The motor controller of a ramming robot needs a place to stand, in the front left bay of the welded steel frame. One piece a year.

Datum: the robot's centre, x forward, y left, z up from the ground.

- Behind the bay is a cross tube with its front face at x = 153.
- On the right is a rail with its outer face at y = 95. Both tubes reach from z = 33 to 53.
- On the left, the slanting bottom ring has its inner face through (320, 284.6) and (345, 263.9), up to z = 55.

The controller weighs up to 0.7 kg. It stands on four rubber mounts with M4 studs pointing down, at x = 200 and 330, y = 125 and 195, with their seats at z = 50. Leave room under the seats for lock nuts; the robot's floor is at z = 30.

In a ram everything slows at 75 m/s².

A ram puts only 0.7 x 75 = 53 N on this shelf, so 2 mm sheet is plenty. S235 welds straight to the frame, and a laser cuts the outline in one pass with no folds.

The plate starts at the cross tube and the rail, and is welded along both. It runs to x = 345 and y = 210, which leaves 15 mm from the outer mounts' centres to the edges. Held on two adjoining sides only, its far corner would bounce, so a tongue 25 mm wide reaches out to the slanting ring and is cut to the ring's angle.

The middle carries nothing. A 100 x 75 mm window with 10 mm corners takes out weight there.

The mount holes are 4.5 mm, clearance for M4. With its top at z = 50 the plate leaves 18 mm above the floor for studs and nuts.

The model, in OpenSCAD:

```openscad
/*
Controller shelf. The controller stands on it. It is welded to a cross member and an end rail, and by its tongue to the corner ring.

x and y are the robot's; z = 0 is the plate's underside, 48 mm above the ground.
*/

$fn = 96;

SIDE_X = 155;
SIDE_Y = 425;
END_X = 445;
END_Y = 185;
RING_T = 3;
TUBE_W = 20;
CROSS_X = 143;  // centre line of the cross tube
END_RAIL_Y = 85;  // centre line of the rail
CLEAR_M4 = 4.5;  // clearance hole, ISO 273
BOARD_AT = [265, 160];
SHELF_T = 2;
SHELF_X = 345;
SHELF_Y = 210;
SHELF_TONGUE = 25;
SHELF_WINDOW = [100, 75];
WINDOW_R = 10;
MOUNTS = [70, 130];
SIDE_TURN = atan2(SIDE_Y - END_Y, END_X - SIDE_X);  // the slanting ring's angle to the x axis

x = CROSS_X + TUBE_W / 2;
y = END_RAIL_Y + TUBE_W / 2;
tongue = SHELF_X - SHELF_TONGUE;

// y of the slanting ring's inner face at a given x
function ring(along) = END_Y + (END_X - along) * tan(SIDE_TURN) - RING_T / cos(SIDE_TURN);

module grid(size) {
    for (i = [-1, 1], j = [-1, 1])
        translate([i * size[0] / 2, j * size[1] / 2])
            children();
}

module rounded_rectangle(size, r) {
    offset(r = r)
        square([size[0] - 2 * r, size[1] - 2 * r], center = true);
}

module shelf() {
    linear_extrude(SHELF_T)
        difference() {
            polygon([
                [x, y],
                [SHELF_X, y],
                [SHELF_X, ring(SHELF_X)],
                [tongue, ring(tongue)],
                [tongue, SHELF_Y],
                [x, SHELF_Y]
            ]);
            translate([BOARD_AT[0], (y + SHELF_Y) / 2])
                rounded_rectangle(SHELF_WINDOW, WINDOW_R);
            translate(BOARD_AT)
                grid([MOUNTS[1], MOUNTS[0]])
                    circle(d = CLEAR_M4);
        }
}

shelf();
```
